The white dome of a disinfection robot ends in a recess at its top, round the foot of the lamp column. A separate dark ring has to fill this recess and finish the dome.

Heights are from the dome's seam:

- The dome's outside is a sphere of 219 mm radius, centred on the column's axis 156 mm below the seam.
- Above the seam the dome steps in to a radius of 215.8 mm about the same centre, and ends in a flat at 19 mm height.
- Six M3 threads lie below that flat, on a 236 mm circle. The ring's screws reach them through 3.4 mm holes in the dome, which has no other fastening.
- The lamps' pins pass over the ring at 25.8 mm height when a tube is changed.
- The lamp holders reach 99 mm from the axis.
- It holds the dome down, carries no other load but wiping and knocks, and stands in 254 nm light.
- 300 a year.

The ring is a shallow cap that continues the dome's sphere, so I vacuum form it from ASA, to a 3 mm wall. The sphere gives the tool its draft, and a year's 300 do not call for an injection mould. The inside clears the dome's step by 0.2 mm.

Its top lies on the dome's flat and ends at 22 mm, 3.8 mm below the passing lamp pins. Raised screw heads would use up part of that, so the six holes are countersunk; an M3 head takes 1.7 mm of the 3 mm. The outer edge is rounded with 6 mm, which the sheet follows easily and a cloth wipes clean.

The opening is routed to 111 mm radius. It leaves 12 mm round the lamp holders and 7 mm from the screws' centres to the edge.

ASA stands daylight well, but 254 nm is harsher. How long the ring lasts has to be tested; it is a separate piece on six screws, but it lifts off over the column, and the robot's head, which is wider than the opening, has to come off first.

The model, in build123d:

```python
"""Collar."""

import math
from build123d import *

WALL = 3  # of all covers
DOME_R, DOME_CENTRE = 219, 255  # dome and collar lie on one sphere
COLLAR_Z, COLLAR_TOP, COLLAR_OPEN_R, COLLAR_SCREW_R = 411, 433, 111, 118
CLEAR = {3: 3.4, 4: 4.5, 5: 5.5, 6: 6.6}  # clearance holes
SINK = {3: 6.8, 4: 9, 5: 11.2}  # countersinks for ISO 10642


def polar(r, angle):
    return r * math.cos(math.radians(angle)), r * math.sin(math.radians(angle))


def ring_of(r, count, start=0):
    return [polar(r, start + k * 360 / count) for k in range(count)]


COLLAR_SCREWS = ring_of(COLLAR_SCREW_R, 6)


def collar_section(inset=0):
    top = COLLAR_TOP - COLLAR_Z - inset
    with BuildSketch(Plane.XZ) as section:
        with Locations((0, DOME_CENTRE - COLLAR_Z)):
            Circle(DOME_R - inset)
        with Locations((0, top)):
            Rectangle(250, top + 12, align=(Align.MIN, Align.MAX), mode=Mode.INTERSECT)
        fillet(section.vertices().group_by(Axis.Y)[-1].sort_by(Axis.X)[-1], 6 - inset)
    return section.sketch


with BuildPart() as collar:
    revolve(collar_section(), axis=Axis.Z)
    revolve(collar_section(WALL), axis=Axis.Z, mode=Mode.SUBTRACT)
    split(bisect_by=Plane.XY)
    Hole(COLLAR_OPEN_R)
    with Locations(*[(*p, COLLAR_TOP - COLLAR_Z) for p in COLLAR_SCREWS]):
        CounterSinkHole(CLEAR[3] / 2, SINK[3] / 2, counter_sink_angle=90)

result = collar.part
```
